Cover for a belt wheel at the bend between a conveyor's level infeed and its incline, on the far side. It keeps goods and fingers out of the nip.

Datum: bend roller's axis; x toward the infeed, z up.
- Wheel: 60 mm diameter, centre at (18.6, 72). Its stub ends 7 mm proud of the side wall's inner face, with an M5 thread.
- For other bends the wheel is shifted by -3 to +12 mm in x, and this cover goes with it.
- Side wall: M6 thread at (106, 75), which stays put. Wall top at z = 107.
- Belt: surface at z = 42 on the level; then round under the wheel, and up an incline of 25 to 45 degrees. Opening beside it: 4 mm where it runs in, from the infeed.
- A sheet hood over the wheel is joined to this cover from x = 45 to 65, at z = 107 to 109.
- Light knocks from parts. 300 a year.

The lower edge does the guarding, so I draw it first. It runs level at z = 46, 4 mm above the belt. It then follows an arc of 26 mm radius about the wheel's centre, again 4 mm from the belt, and leaves at 45 degrees, the steepest incline. At flatter slopes the belt lies lower there and the opening widens, but on that side the belt runs out from under the wheel.

Folded 1.5 mm DC01 is stiff enough with two screws. The sheet lies on the wall at its rear end and steps in by 7 mm between x = 84 and 72, which puts it flat on the stub's end. A 5.5 mm hole there ties it to the wheel.

The wall's screw passes through a slot with 15 mm between centres, matching the wheel's whole shift. The top edge stays at z = 105 beside the wall, rises to 109 for the hood's weld and to 120 over the wheel. Powder coating follows the welding.

CAD program (build123d, mm):

```python
"""Infeed cheek far."""

import math
from build123d import *

SLOPE = 29
BEND_MAX = 45
RAIL_W = 25
RAIL_UP = 107
NIP_GAP = 4  # the most that a guard leaves open beside a wheel
ROLLER_D = 80
ROLLER_R = ROLLER_D / 2
WHEEL_D = 60
BELT_T = 2
WHEEL_Z = ROLLER_R + BELT_T + WHEEL_D / 2
WHEEL_X = WHEEL_Z * math.tan(math.radians(SLOPE / 2))  # the hold-down wheels are set to the bisector of the knee
STUB_TRAVEL = (-3, 12)  # of a hold-down wheel, along its slot
CHEEK_T, CHEEK_LOW = 1.5, ROLLER_R + BELT_T + NIP_GAP
INFEED_JOGGLE = 7
INFEED_CHEEK = [(-23, INFEED_JOGGLE), (72, INFEED_JOGGLE), (84, 0), (131, 0)]
HOOD_TAB = (45, 65)
INFEED_CHEEK_SCREW = (106, 75)


def side(y):
    """A sketch plane in x and z; a negative amount extrudes it toward +y."""
    return Plane.XZ.offset(-y)


def outline(*points, mode=Mode.ADD):
    """A polygon in the open sketch."""
    area = sum(a[0] * b[1] - a[1] * b[0] for a, b in zip(points, points[1:] + points[:1]))
    Polygon(*(points if area > 0 else points[::-1]), align=None, mode=mode)


def discs(spots, d, mode=Mode.SUBTRACT):
    with Locations(*spots):
        Circle(d / 2, mode=mode)


def corners(sketch, *spots):
    return [min(sketch.vertices(), key=lambda v: math.dist((v.X, v.Y), spot)) for spot in spots]


def folded(t, *points):
    """Section of a sheet with bends of inside radius t, through the corners of its middle line."""
    with BuildSketch() as section:
        with BuildLine():
            FilletPolyline(*points, radius=1.5 * t)
        trace(line_width=t)
    return section.sketch


HOLD_DOWN = (WHEEL_X, WHEEL_Z)


def wheel_slot(at, way, width):
    """For what stands at this spot while a hold-down wheel is set to the bend; in the open sketch."""
    with Locations((at[0] + way * sum(STUB_TRAVEL) / 2, at[1])):
        SlotCenterToCenter(STUB_TRAVEL[1] - STUB_TRAVEL[0], width, mode=Mode.SUBTRACT)


def joggled(face, line):
    """A cheek, from its outline in x and z and its middle line in x and y."""
    overlong = [(line[0][0] - 1, line[0][1]), *line[1:-1], (line[-1][0] + 1, line[-1][1])]
    with BuildPart() as cheek:
        extrude(folded(CHEEK_T, *overlong), amount=2 * RAIL_UP, both=True)
        extrude(side(0) * face, amount=RAIL_W, both=True, mode=Mode.INTERSECT)
    return cheek.part


def infeed_cheek_face(stretch=0):
    """Its lower edge keeps NIP_GAP off the belt, round the wheel and up the steepest incline. stretch: what the joggle takes."""
    top, seam, r = RAIL_UP - 2, RAIL_UP + 2, WHEEL_Z - CHEEK_LOW
    tip, end, heel = INFEED_CHEEK[0][0], INFEED_CHEEK[-1][0] + stretch, WHEEL_X - r * math.tan(math.radians(BEND_MAX / 2))
    with BuildSketch() as face:
        outline((end, CHEEK_LOW), (end, top), (HOOD_TAB[1] + 4, top), (HOOD_TAB[1], seam), (HOOD_TAB[0], seam), (17, 120), (4, 120),
                (tip, CHEEK_LOW + (heel - tip) * math.tan(math.radians(BEND_MAX))), (heel, CHEEK_LOW))
        fillet([v for v in face.vertices() if abs(v.X - heel) > 0.1], 2)
        fillet(corners(face, (heel, CHEEK_LOW)), r)
        discs([HOLD_DOWN], 5.5)
        wheel_slot((INFEED_CHEEK_SCREW[0] + stretch, INFEED_CHEEK_SCREW[1]), -1, 6.6)
    return face.sketch


def make_infeed_cheek_near():
    return joggled(infeed_cheek_face(), INFEED_CHEEK)


near = make_infeed_cheek_near()

with BuildPart() as other:
    mirror(near, about=Plane.XZ)

result = other.part
```
